Design the fixed disc on which an air-operated caliper parks the slewing head of a balancer arm. It lies on a 170 mm bearing housing with eight M6 threads on a 155 mm circle, over a shaft seal of 140 mm outside diameter, and a 100 mm spindle turns through it. The caliper's 40 mm pads press from both sides with 2,300 N each, centred 178 mm from the axis, and lie parallel on a thickness of 6.35 mm; a caliper spring passes 203 mm from the axis. The joint must hold 230 N m, users may want an M12 stop peg at 154 mm radius in 30° steps, and the indoor machine sells 120 a year.

The pads' outer edge runs at 198 mm radius, and the caliper's spring passes at 203 mm. An outer radius of 200 mm reaches past the pads and keeps 3 mm from the spring.

The 110 mm bore clears the turning spindle by 5 mm all round. It is also smaller than the seal, so the disc covers the seal's case. The price is that the disc can only be removed with the spindle out.

Eight countersunk M6 screws share the braking load. Its torque puts 230 N m / 0.0775 m / 8 = 370 N on each. The single caliper also pushes the disc sideways with 230 N m / 0.178 m = 1,290 N, which is 160 N a screw, so the screw nearest the caliper bears up to 530 N. Twelve 12.2 mm holes at 154 mm radius take the stop peg.

Laser-cut S355 plate of 6.35 mm gives the thickness that the caliper needs without machining the faces. The screw holes are then drilled and countersunk. Zinc plating protects the disc where paint would rub off under the pads.

The part in build123d (millimetres):

```python
"""Slew disc."""

import math
from build123d import *

plate_6 = 6.35
clear = {4: 4.5, 5: 5.5, 6: 6.6, 8: 9, 10: 11, 12: 13.5, 14: 15.5, 16: 17.5, 20: 22}
sunk_head = 2.24  # ISO 10642 head, in thread diameters
slew_disc_r, slew_disc_bore, slew_disc_circle, slew_disc_screws = 200, 110, 155, 8
peg_holes = 12
peg_hole = 12.2
slew_peg_r = 154
DOWN = (Align.CENTER, Align.CENTER, Align.MAX)


def polar(r, angle):
    return r * math.cos(math.radians(angle)), r * math.sin(math.radians(angle))


def circle_of(d, count, start=0):
    return [polar(d / 2, start + 360 * k / count) for k in range(count)]


slew_disc_holes = circle_of(slew_disc_circle, slew_disc_screws)


def bore(d, depth):
    """Sinks a plain hole at the current locations."""
    Cylinder(d / 2, depth, align=DOWN, mode=Mode.SUBTRACT)


def countersunk(d, depth):
    """A clearance hole and the seat of an ISO 10642 head at the current locations."""
    bore(clear[d], depth)
    Cone(clear[d] / 2, sunk_head * d / 2, (sunk_head * d - clear[d]) / 2, align=DOWN, mode=Mode.SUBTRACT)


def brake_disc(radius, centre, peg_r):
    with BuildSketch() as disc:
        Circle(radius)
        Circle(centre / 2, mode=Mode.SUBTRACT)
        with PolarLocations(peg_r, peg_holes):
            Circle(peg_hole / 2, mode=Mode.SUBTRACT)  # for M12 stop pegs
    return disc.sketch


with BuildPart() as disc:
    extrude(brake_disc(slew_disc_r, slew_disc_bore, slew_peg_r), plate_6)
    with Locations(*[(x, y, plate_6) for x, y in slew_disc_holes]):
        countersunk(6, plate_6)

result = disc.part
```
